Each of a quadcopter's four arms carries a motor that lifts up to 40 N, and must draw out along its length after a crash with only two screws removed. Taking the inner root screw as origin and x outward, the arm is clamped between two flat plates by M3 screws at x = 0 and 20, while a third M3 screw at (-11.0, 12.7) is slackened but stays in place; a mirrored arm's root meets it along a line through (-13.9, -9.8) that falls at 55 degrees as x grows. The motor stands at x = 180.6 on four M3 screws on a 19 mm circle, at 45 degrees to the arm, with a shaft screw to be reached from below; a connector with a 17.8 mm waist is tied on top at x = 60. We need 40,000 a year, and one shape should fit all four corners.

The arm is a cantilever with its worst section at the outer root screw: 40 N x 160.6 mm = 6.4 N m. There it is 20.6 mm wide, less a 3.2 mm hole, and 6 mm thick, which gives 61 MPa. The motor rises about 2 mm. I choose 7075-T6 because its high yield resists bending in a crash.

It is drilled and routed from flat sheet. With no top or bottom of its own, it can be turned over for the opposite hand.

The root reaches round the third screw with a 4.2 mm slot that is open inward, so the arm slides off outward. Its inner edge is cut at 55 degrees, to leave 0.4 mm to the neighbouring arm. The width tapers from 22 mm to 17 mm at the connector, so a tie drawn round the 17.8 mm waist also passes the arm. At the motor it widens to 26 mm round the screws, with an 8 mm hole for reaching the shaft screw.

CAD program (CadQuery, mm):

```python
"""Arm. Along x from the inner root screw, which runs up into one of the frame's middle posts. The roots meet on the body's centre line; two of the four arms lie turned over."""

import math
import cadquery as cq

WHEELBASE = 427
ARM_ANGLE = 55  # to the body's long axis
MID_POST = (32, 17)  # each arm's centre line runs through a middle post
M3_CLEAR = 3.2
ARM_T = 6
ARM_W, ARM_ROOT_W, ARM_PAD_W, ARM_TIP_W = 17, 22, 26, 12
ARM_TAPER_END, ARM_FLARE, ARM_PAD_L, ARM_TIP = 60, 26, 18, 24
ARM_BOLT_AT = 20  # along the arm from the middle post
ARM_ROOT_X, ARM_ROOT_GAP = 10, 0.4
ARM_SLOT_W = 4.2  # open slot round the third screw, which also holds the stack of circuit boards, so that an arm draws out
SHAFT_CLEAR_D = 8
WAIST_Y = 22.5
MOTOR_PCD = 19  # four M3, the standard foot of this motor size
ROTORS = [("front left", -1, -1, -1, 109), ("front right", -1, 1, 1, -1), ("rear right", 1, 1, -1, 65), ("rear left", 1, -1, 1, 67)]
STACK_PITCH = 30.5
COS, SIN = math.cos(math.radians(ARM_ANGLE)), math.sin(math.radians(ARM_ANGLE))
POST_ALONG, POST_ACROSS = MID_POST[0] * COS + MID_POST[1] * SIN, MID_POST[0] * SIN - MID_POST[1] * COS
ARM_L = math.sqrt((WHEELBASE / 2) ** 2 - POST_ACROSS ** 2) - POST_ALONG  # middle post to motor


def in_arm(x, y):
    """Turns a point of the body's plan, measured from the body's middle, into the arm's own plan, whose origin is the middle post."""
    x, y = x - MID_POST[0], y - MID_POST[1]
    return x * COS + y * SIN, y * COS - x * SIN


def four(x, y):
    return [(sx * x, sy * y) for _, sx, sy, _, _ in ROTORS]


MOTOR_BOLTS = four(MOTOR_PCD / 2 / math.sqrt(2), MOTOR_PCD / 2 / math.sqrt(2))


def outline(corners):
    """A wire through corners (x, y, radius)."""
    wire = cq.Wire.makePolygon([cq.Vector(x, y, 0) for x, y, _ in corners], close=True)
    for x, y, r in corners:
        if r:
            corner = min(wire.Vertices(), key=lambda v: (v.Center() - cq.Vector(x, y, 0)).Length)
            wire = wire.fillet2D(r, [corner])
    return wire


def both_sides(half):
    return half + [(x, -y, r) for x, y, r in reversed(half)]


root, y0 = ARM_ROOT_W / 2, ARM_ROOT_GAP / 2
stack_x, stack_y = in_arm(STACK_PITCH / 2, STACK_PITCH / 2)
tip = both_sides([(ARM_TAPER_END, -ARM_W / 2, 200), (ARM_L - ARM_FLARE, -ARM_W / 2, 25), (ARM_L - ARM_PAD_L / 2, -ARM_PAD_W / 2, 8),
                  (ARM_L + ARM_PAD_L / 2, -ARM_PAD_W / 2, 8), (ARM_L + ARM_TIP, -ARM_TIP_W / 2, 5)])
corners = [(*in_arm(ARM_ROOT_X, y0), 2), ((y0 - MID_POST[1] + root * COS) / SIN, -root, 3), (ARM_BOLT_AT / 2, -root, 100), *tip,
           ((WAIST_Y - MID_POST[1] - root * COS) / SIN, root, 10), (*in_arm(ARM_ROOT_X, WAIST_Y), 3)]

slot = (
    cq.Workplane("XY")
    .center(stack_x - ARM_W / 2, stack_y)
    .slot2D(ARM_W + ARM_SLOT_W, ARM_SLOT_W)
    .extrude(ARM_T)
)
arm = cq.Workplane("XY").add(outline(corners)).toPending().extrude(ARM_T).cut(slot)

# mouth of the slot
arm = (
    arm.edges("|Z")
    .filter(lambda e: abs(abs(e.Center().y - stack_y) - ARM_SLOT_W / 2) < 0.01 and e.Center().x < stack_x - 1)
    .fillet(0.8)
)

arm = (
    arm.faces(">Z")
    .workplane(origin=(0, 0, ARM_T))
    .pushPoints([(0, 0), (ARM_BOLT_AT, 0), *[(ARM_L + x, y) for x, y in MOTOR_BOLTS]])
    .hole(M3_CLEAR)
    .moveTo(ARM_L, 0)
    .hole(SHAFT_CLEAR_D)
)

result = arm
```
